Fuel goes into a generator's tank through this piece, and the cap closes on it.

- Datum: the outer face of the tank's top, which is flat here, 1 mm steel sheet with a 55 mm hole.
- Cap: M60 x 2 inside thread in a skirt 11 mm deep, 80 mm across. Its gasket seals on the piece's upper end, and the cap stands 10 mm above that.
- The top of the frame is 46 mm above the datum, and the cap must stay below it.
- The joint to the tank must be fuel-tight for life.
- A can's spout up to 40 mm wide must go in.
- The user must not be able to fill the tank to the brim, since warm fuel needs room to expand. A float shuts the tank's vent when it is nearly full.
- Quantity: 50,000 a year.

Cap and tank hole set the outside, so this is a turned sleeve. I cut it from mild steel S235 tube, which welds to the tank's sheet; a plastic neck would need a gasket there.

The upper end is 17 mm above the sheet and carries the M60 x 2 thread over its top 10 mm. With the cap on, the height is 27 mm of the 46 allowed. Below the thread the sleeve is 57 mm across, which gives a 1 mm ledge on the sheet. It is welded there all round.

Under the ledge a 54.8 mm pilot finds the 55 mm hole and ends 12 mm below the ledge. When fuel reaches its foot, air is trapped round it under the tank's top and the level rises in the neck, where the user sees it and stops.

The bore is 52 mm, so the pilot's wall is 1.4 mm. The thread is masked when the tank is powder coated.

The model, in FreeCAD:

```python
"""Filler neck."""

import FreeCAD as App
import Part
from FreeCAD import Vector

NECK_D = 60
NECK_H = 17
NECK_PILOT = 54.8
NECK_DIP = 12

NECK_BORE = NECK_D - 8
NECK_PROFILE = [
    (NECK_D / 2 - 1.2, NECK_H),
    (NECK_D / 2, NECK_H - 1.2),
    (NECK_D / 2, 7),
    (NECK_D / 2 - 1.5, 7),
    (NECK_D / 2 - 1.5, 0),
    (NECK_PILOT / 2, 0),
    (NECK_PILOT / 2, -NECK_DIP),
]

points = [(NECK_BORE / 2, NECK_H), *NECK_PROFILE, (NECK_BORE / 2, -NECK_DIP)]
outline = Part.makePolygon([Vector(r, 0, z) for r, z in points + points[:1]])
result = Part.Face(outline).revolve(Vector(0, 0, 0), Vector(0, 0, 1), 360)

Part.show(result)
```
